Close the underside of a robot's foot against coolant that runs along the floor. The seat is a flat ring facing down, 8 mm above the floor, in a round recess of 316. The opening inside it is 270 across. An O-ring of 2.5 cord and 280 bore lies in a groove 2 deep in that seat and has to be pressed flush all round. The foot has six blind M5 threads, 9 deep, evenly spaced on a 298 circle. Nothing may touch the floor, which can be uneven by a millimetre. Fitters take the cover off to reach the cables. There is no load beyond the O-ring's push. We build 1,200 robots a year, with one cover each.

This is a flat disc with six holes, so it is cut by laser from DC01 sheet and zinc plated against the wet floor. No bend or rim is needed.

The disc is 314 across, which leaves 1 mm all round in the recess. The holes are 5.5 for M5 and keep 5 mm of metal to the edge.

Height sets the thickness. The sheet is 3.04 and an M5 button head 2.75, so 5.8 of the 8 mm is used and 2.2 stays free above the floor. A 6 mm plate with the same heads would stand out below the foot. The face toward the O-ring stays plain, since the groove is in the foot.

The part in FreeCAD (millimetres):

```python
"""Bottom plate."""

import FreeCAD as App
import Part
from FreeCAD import Vector
from math import cos, radians, sin


def spoke(radius, angle):
    return radius * cos(radians(angle)), radius * sin(radians(angle))


def polar(pcd, count, first=0):
    return [spoke(pcd / 2, first + 360 * k / count) for k in range(count)]


CLEAR = {2: 2.4, 3: 3.4, 4: 4.5, 5: 5.5, 6: 6.6, 8: 9, 10: 11}
PLATE = 3.04
FLOOR_SEAT = 8
FLOOR_RECESS = 316  # diameter
FLOOR_BOLTS = polar(298, 6, 30)

plate = Part.makeCylinder(FLOOR_RECESS / 2 - 1, PLATE, Vector(0, 0, FLOOR_SEAT - PLATE))
holes = [Part.makeCylinder(CLEAR[5] / 2, PLATE + 2, Vector(x, y, FLOOR_SEAT - PLATE - 1)) for x, y in FLOOR_BOLTS]

result = plate.cut(holes)
Part.show(result)
```
